Fourteen magnets turn around a motor's stator, and they need a ring behind them that carries their flux from pole to pole and holds them at 21,500 rpm.

Datum: the magnets' lower face. They are 7 mm high, 5.4 mm wide, 30.36 mm across outside, and are glued in. They put about 1.17 T into the air gap. Count on the flux spreading over some 9.3 mm of height in the ring.

An aluminium cap closes the top. Its spigot is 31.08 mm across, starts just above the magnets at 7 mm, and ends under a 33.3 mm shoulder at 8.9 mm. The ring has to drive the cap with 0.3 N m. Below, the winding's leads pass out, with their tops about 3 mm under the datum. The craft flies outdoors. Four motors a craft and 2,000 craft make 8,000 rings a year.

The ring must be magnetic, so it is steel: S355 tube, turned, bored and parted in one chucking, then painted outside against rust. The bore stays unpainted for the glue and the press fit. Once the magnets are in, thin lacquer goes on the steel left bare between and below them, and is kept off their faces.

The outside is 33.3 mm, flush with the cap's shoulder, and the bore is 30.4 mm, which leaves 0.02 mm a side for glue. The wall is therefore 1.45 mm. Half of one pole's flux goes each way round: 1.17 x 5.4 x 7 / 2 / (1.45 x 9.3) = 1.6 T. A 1 mm wall would have to carry 2.4 T and would saturate.

Above the magnets the bore opens to 31 mm through a 45 degree step, and the cap presses in there with 0.08 mm of interference. The wall is thinner at that seat, but it lies beyond the magnets.

The ring is 11 mm high. It reaches 2.1 mm below the magnets, where the flux spreads, and stays about 0.9 mm above the leads.

The model, in FreeCAD:

```python
"""Flux ring. The magnets' lower face, the brief's datum, is at z = 7.6."""

import FreeCAD as App
import Part
from FreeCAD import Vector

LEAD_IN = 0.3
STATOR_H = 7
STATOR_Z = 7.6
MAGNET_H = STATOR_H
MAGNET_Z = STATOR_Z
BELL_D, RING_Z, RING_TOP = 33.3, 5.5, 16.5
RING_BORE, RING_SEAT_D = 30.4, 31  # a thick wall carries the magnets' flux; above them the bore opens to the cap's seat
SPIGOT_Z = MAGNET_Z + MAGNET_H
RING_STEP = (RING_SEAT_D - RING_BORE) / 2


def turned(profile):
    """The half section of a round piece, from points (diameter, z)."""
    points = [Vector(d / 2, 0, z) for d, z in profile]
    return Part.Face(Part.makePolygon(points + points[:1]))


ring = turned([(RING_BORE, RING_Z), (BELL_D - 2 * LEAD_IN, RING_Z), (BELL_D, RING_Z + LEAD_IN), (BELL_D, RING_TOP),
               (RING_SEAT_D, RING_TOP), (RING_SEAT_D, SPIGOT_Z + RING_STEP), (RING_BORE, SPIGOT_Z)])

result = ring.revolve(Vector(0, 0, 0), Vector(0, 0, 1), 360)
Part.show(result)
```
